The frame carries the two fingers of a robot arm's gripper and their servo, and turns with the wrist's roll. Measure x forward along the roll axis from a point 1 mm in front of the wrist, y across, z square to the fingers' plane.

- Roll horn: a single arm 1.8 mm thick, 7.6 mm wide at the hub and 4 mm at its round end, whose centre is 14 mm from the axis; its front face at x = 3.3. Torque 0.3 N·m at stall. An M2.5 x 8 screw on the axis holds the frame. The wrist ends at x = -1.
- Gripper servo: case 31.3 x 16.5 mm, output along z at x = 34, y = 13, long end rearward. Its ears' front face is at z = 1.1; holes 36.5 x 7.5 mm, for 2.2 x 7 mm thread-forming screws through ears 2 mm thick.
- Pivots at x = 34, y = 33.5, -33.5 and -13: PA6 sleeves 5.4 mm across turn in the frame, centred on z = 6, in eyes 5 mm thick.
- The servo's lead passes through to the other side.
- Payload 150 g at up to x = 130.
- 10,000 a year.

Sleeves turn in this piece at three pivots without grease. The sleeves are PA6, and dry PA6 wears many times faster on itself than on acetal, so this piece is of acetal (POM). The mould is cut about 2% larger for its shrinkage; the model below has the finished sizes. The eyes are 5.6 mm holes in 9.4 mm bosses, 5 mm thick.

A flat plate 4 mm thick, centred on z = 6, joins the pivots to a round flange of 42 mm diameter. Its weakest place is near x = 12, where the servo's window and the 16 mm hole for the lead leave about 25 mm of width. With the plate level, the payload's 0.174 N·m there gives 174 / (25 × 4² / 6) = 2.6 MPa.

The roll horn lies in a pocket of its own shape in the flange's back, with 0.1 mm play. The pocket's sides take the torque, 0.3 / 0.014 = 21 N at the arm's end, so the one centre screw takes no torque. It does hold the payload's tilt over the edge of the horn's hub, 3.8 mm from the axis: 1.47 N × 127 mm / 3.8 mm = 49 N, which is little for an M2.5 screw.

The servo comes through the plate from behind, and four bosses bring its screws down to the ears. The mould parts through the middle of the plate, and one slide forms the flange's back and the pocket.

The part in CadQuery (millimetres):

```python
"""Gripper frame, of acetal (POM), in its finished sizes: the mould allows for shrinkage."""

from math import acos, cos, degrees, radians, sin, tan
import cadquery as cq

ROLL_X = 60
LEAST_DRAFT = 0.6
PILOT_D = 1.7
PILOT_DEPTH = 6.5
SMALL_PILOT = 5.6
SERVO_PLAY = 0.25
SMALL = dict(length=31.3, width=16.5, axis=8, collar=28.6, tip=31.6, ear=19.5, ear_t=2, holes=(36.5, 7.5))
ARM_HUB_R = 3.8
ARM_TIP_R = 2
ARM_REACH = 14
ARM_FACE = SMALL["tip"] + 1.5
POCKET_PLAY = 0.1
ROLL_SERVO_X = ROLL_X - 1.2 - SMALL["collar"]
FLANGE_R, FLANGE_X = 21, (1.5, 5)
MID_Z, FRAME_T, FINGER_T, PIVOT_PLAY = 6, 4, 5, 0.2
SLEEVE_D = 5.4
EYE_HOLE = SLEEVE_D + PIVOT_PLAY
MODULE = 1
TEETH = 26
PIVOT_X, GEAR_Y, GUIDE_Y = 34, MODULE * TEETH / 2, 33.5
EYE_R = 4.7
KNUCKLE_R = 5.3
GRIP_SERVO_Z = -20.4


def lean(height, angle):
    return height * tan(radians(angle))


def polar(radius, angle):
    return radius * cos(radians(angle)), radius * sin(radians(angle))


def outline(points):
    """A closed outline through corners (u, v) or (u, v, radius)."""
    shape = cq.Sketch().polygon([p[:2] for p in [*points, points[0]]])
    for u, v, radius in (p for p in points if len(p) == 3):
        shape = shape.reset().vertices(cq.selectors.NearestToPointSelector((u, v, 0))).fillet(radius)
    return shape.reset()


def teardrop(hub, tip, reach, plane):
    slant = degrees(acos((hub - tip) / reach))
    (x0, y0), (x1, y1) = polar(hub, slant), polar(tip, slant)
    return (
        cq.Workplane(plane)
        .moveTo(x0, y0)
        .threePointArc((-hub, 0), (x0, -y0))
        .lineTo(reach + x1, -y1)
        .threePointArc((reach + tip, 0), (reach + x1, y1))
        .close()
    )


def case_middle(servo):
    return servo["axis"] - servo["length"] / 2


def ear_holes(servo):
    along, across = servo["holes"]
    return [(case_middle(servo) + i * along / 2, j * across / 2) for i in (1, -1) for j in (1, -1)]


def servo_window(servo, origin, height):
    return (
        cq.Workplane("XY", origin=origin)
        .center(case_middle(servo), 0)
        .box(servo["length"] + 2 * SERVO_PLAY, servo["width"] + 2 * SERVO_PLAY, height)
        .edges("|Z")
        .fillet(0.6)
    )


def pilots(points, z, depth=PILOT_DEPTH, draft=LEAST_DRAFT):
    """Cored holes for the thread-forming screws."""
    mouth = PILOT_D / 2 + lean(PILOT_DEPTH / 2, draft)
    return cq.Workplane("XY", origin=(0, 0, z)).pushPoints(points).circle(mouth).extrude(depth, taper=draft)


ROLL_HORN_PLANE = cq.Plane(origin=(ROLL_SERVO_X + ARM_FACE - ROLL_X, 0, 0), xDir=(0, 0, -1), normal=(1, 0, 0))
GRIP_SEAT_Z = GRIP_SERVO_Z + SMALL["ear"] + SMALL["ear_t"]
GRIP_EAR_HOLES = [(PIVOT_X + x, GEAR_Y + y) for x, y in ear_holes(SMALL)]
FRAME_PIVOTS = [(PIVOT_X, GUIDE_Y), (PIVOT_X, -GUIDE_Y), (PIVOT_X, -GEAR_Y)]


def frame_horn_pocket():
    pocket = teardrop(ARM_HUB_R + POCKET_PLAY, ARM_TIP_R + POCKET_PLAY, ARM_REACH, ROLL_HORN_PLANE).extrude(-3)
    bore = cq.Workplane(ROLL_HORN_PLANE).circle(1.4).extrude(FLANGE_X[1] - ROLL_HORN_PLANE.origin.x)
    return pocket.union(bore)


def make_gripper_frame():
    low, wing = MID_Z - FRAME_T / 2, GUIDE_Y + KNUCKLE_R + 0.3
    back, front = FLANGE_X

    flange = (
        cq.Workplane("YZ", origin=(back, 0, 0))
        .circle(FLANGE_R)
        .extrude(front - back)
        .union(
            cq.Workplane("XY", origin=(back, 0, 0))
            .box(front - back, 2 * FLANGE_R, low, centered=(False, True, False))
        )
    )
    drafted = (
        cq.Workplane("XZ")
        .polyline([(back, -FLANGE_R), (front - 0.25, -FLANGE_R), (front, low), (front - 0.25, FLANGE_R), (back, FLANGE_R)])
        .close()
        .extrude(FLANGE_R + 1, both=True)
    )
    frame = flange.intersect(drafted)

    plan = [(back, -FLANGE_R), (7, -25, 4), (PIVOT_X + 1, -wing - 2, 6), (PIVOT_X + 7, -GUIDE_Y + 2, 5), (PIVOT_X + 4, -23, 4), (PIVOT_X + 9, -GEAR_Y, 8), (PIVOT_X + 9, -3, 3), (51, 2.5, 1.5),
            (51, 24.5, 1.5), (PIVOT_X + 7, 26, 3), (PIVOT_X + 6.5, GUIDE_Y + 1, 4), (PIVOT_X + 1, wing + 2, 6), (7, 25, 4), (back, FLANGE_R)]
    frame = frame.union(cq.Workplane("XY", origin=(0, 0, low)).placeSketch(outline(plan)).extrude(FRAME_T))

    eyes = cq.Workplane("XY", origin=(0, 0, MID_Z - FINGER_T / 2)).pushPoints(FRAME_PIVOTS)
    frame = frame.union(eyes.circle(EYE_R).extrude(FINGER_T))
    frame = frame.cut(
        cq.Workplane("XY", origin=(0, 0, MID_Z))
        .pushPoints(FRAME_PIVOTS)
        .circle(EYE_HOLE / 2)
        .extrude(FINGER_T, both=True)
    )

    posts = (
        cq.Workplane("XY", origin=(0, 0, GRIP_SEAT_Z))
        .pushPoints(GRIP_EAR_HOLES)
        .circle(2.2)
        .extrude(low - GRIP_SEAT_Z)
    )
    frame = frame.union(posts).cut(pilots(GRIP_EAR_HOLES, GRIP_SEAT_Z, SMALL_PILOT))
    frame = frame.cut(servo_window(SMALL, (PIVOT_X, GEAR_Y, MID_Z), 2 * FRAME_T))

    # way for the servo's lead
    frame = frame.cut(cq.Workplane("XY", origin=(16, -GEAR_Y, MID_Z)).circle(8).extrude(FRAME_T, both=True))
    return frame.cut(frame_horn_pocket())


result = make_gripper_frame()
```
